- Turns a water swivel that aims a fire monitor, and holds it still when the motor is off.
- Worm: hardened stainless, one start, right-hand, module 2, 24 mm pitch diameter, axis 72.2 mm from the wheel's. Ratio 60:1.
- Shaft: 90 mm, with a key 6 x 6 x 20 mm sunk 3.5 mm. The wheel must slide over a bearing seat of 90.01 mm.
- Ball bearings, 90 x 115 x 13 mm, sit on both sides, 24 mm apart. The wheel must keep their inner rings at that distance without touching the outer ones.
- The worm's axis crosses 12 mm from either bearing.
- Housing bore: 128 mm.
- Torque up to 148 N m, at no more than 24° a second; greased.
- 120 a year.

A slow, heavily loaded worm drive wants a softer wheel that can bed in, so this is phosphor bronze against the hardened worm. Sixty teeth of module 2 give the ratio, and the worm's lead of 4.8° makes the pair self-locking.

The teeth are 18 mm wide on a 124.4 mm outside diameter, which clears the housing by 1.8 mm all round. They are hobbed straight, without a throat. The worm therefore touches only a narrow band until it has bedded about 0.15 mm into the flanks. That wear is accepted at this low speed.

Narrow hubs, 102 mm across, bring the full width to 24 mm, so the wheel also spaces the inner rings and stays clear of the outer ones. The bore is 90.1 mm, to pass the bearing seat freely.

At 148 N m the key pushes with 148/0.045 = 3.3 kN. On 14 mm of straight flank, 2.45 mm high, that is 96 MPa. Blank and bore are turned, then the keyway is broached.

The part in FreeCAD (millimetres):

```python
"""Worm wheel. z runs along the shaft: the bearings' faces lie at z = 41 and 65, the worm's axis at z = 53."""

import math
import FreeCAD as App
import Part
from FreeCAD import Vector


def sin(a):
    return math.sin(math.radians(a))


def cos(a):
    return math.cos(math.radians(a))


def polar(r, a):
    return Vector(r * cos(a), r * sin(a), 0)


KEYS = {"Swivel": (6, 6, 20, 3.5)}  # DIN 6885 A: width, height, length, depth in the shaft
WORM_MODULE = 2
WORM_TEETH = 60
WORM_D = 24
WORM_Z = 53
LEAD_ANGLE = math.degrees(math.asin(WORM_MODULE / WORM_D))
WORM_WHEEL = {
    "start": 41,
    "outer": [(102, 44), (124.4, 62), (102, 65)],
    "inner": [(90.1, 65)],  # E8, to pass the bearing's seat
    "edge": 0.3,
}
WORM_BACKLASH = 0.08

ORIGIN = Vector(0, 0, 0)
AXIS = Vector(0, 0, 1)


def contour(start, lands, edge, side):
    """The corners (radius, z) of a row of lands, with their outside edges broken; side is 1 for a shaft, -1 for a bore."""
    points, z = [], start
    for k, (d, end) in enumerate(lands):
        r = d / 2
        before = side * (r - lands[k - 1][0] / 2) if k else math.inf
        after = side * (r - lands[k + 1][0] / 2) if k + 1 < len(lands) else math.inf
        first, last = (min(edge, step) if step > 0.2 else 0 for step in (before, after))
        points += [(r - side * first, z), (r, z + first), (r, end - last), (r - side * last, end)]
        z = end
    return [p for k, p in enumerate(points) if not k or math.dist(p, points[k - 1]) > 1e-6]


def half_section(size):
    outer = contour(size["start"], size["outer"], size["edge"], 1)
    inner = contour(size["start"], size["inner"], size["edge"], -1)
    points = [Vector(r, 0, z) for r, z in outer + inner[::-1]]
    return Part.Face(Part.makePolygon(points + points[:1]))


def gear_outline(module, teeth, helix, backlash):
    """Involute teeth at 20 degrees, one of them on +x."""
    pitch_r = module * teeth / 2 / cos(helix)
    base, root, tip = pitch_r * cos(20), pitch_r - 1.25 * module, pitch_r + module + 0.1

    def involute(r):
        return math.degrees(math.sqrt((r / base) ** 2 - 1) - math.acos(base / r))

    def half(r):
        return 90 / teeth - math.degrees(backlash / 2 / pitch_r) + involute(pitch_r) - involute(r)

    def flank(side):
        curve = Part.BSplineCurve()
        curve.interpolate([polar(r, side * half(r)) for r in radii])
        return curve.toShape()

    radii = [root + (tip - root) * f for f in (0, 0.1, 0.3, 0.6, 1)]
    tooth = [
        flank(-1),
        Part.LineSegment(polar(tip, -half(tip)), polar(tip, half(tip))).toShape(),
        flank(1),
        Part.LineSegment(polar(root, half(root)), polar(root, 360 / teeth - half(root))).toShape(),
    ]
    return Part.Wire([edge.rotated(ORIGIN, AXIS, 360 * n / teeth) for n in range(teeth) for edge in tooth])


def keyway_top(d, key):
    return d / 2 + KEYS[key][1] - KEYS[key][3] + 0.3


def hub_keyway(d, key):
    width = KEYS[key][0]
    return Part.makeBox(keyway_top(d, key), width, THROUGH, Vector(0, -width / 2, 0))


THROUGH = 600

reach = WORM_Z - WORM_WHEEL["start"] + 1
twist = math.degrees(2 * reach * sin(LEAD_ANGLE) / (WORM_MODULE * WORM_TEETH))
teeth = gear_outline(WORM_MODULE, WORM_TEETH, LEAD_ANGLE, WORM_BACKLASH)
ends = [
    teeth.rotated(ORIGIN, AXIS, side * twist).translated(Vector(0, 0, WORM_Z + side * reach))
    for side in (-1, 1)
]
wheel = Part.makeLoft(ends, True, True)

# The blank's seam lies in a gap between two teeth and within the keyway
section = half_section(WORM_WHEEL).rotated(ORIGIN, AXIS, 180 / WORM_TEETH)
wheel = wheel.common(section.revolve(ORIGIN, AXIS, 360))
wheel = wheel.cut(hub_keyway(90, "Swivel"))

result = wheel
Part.show(result)
```
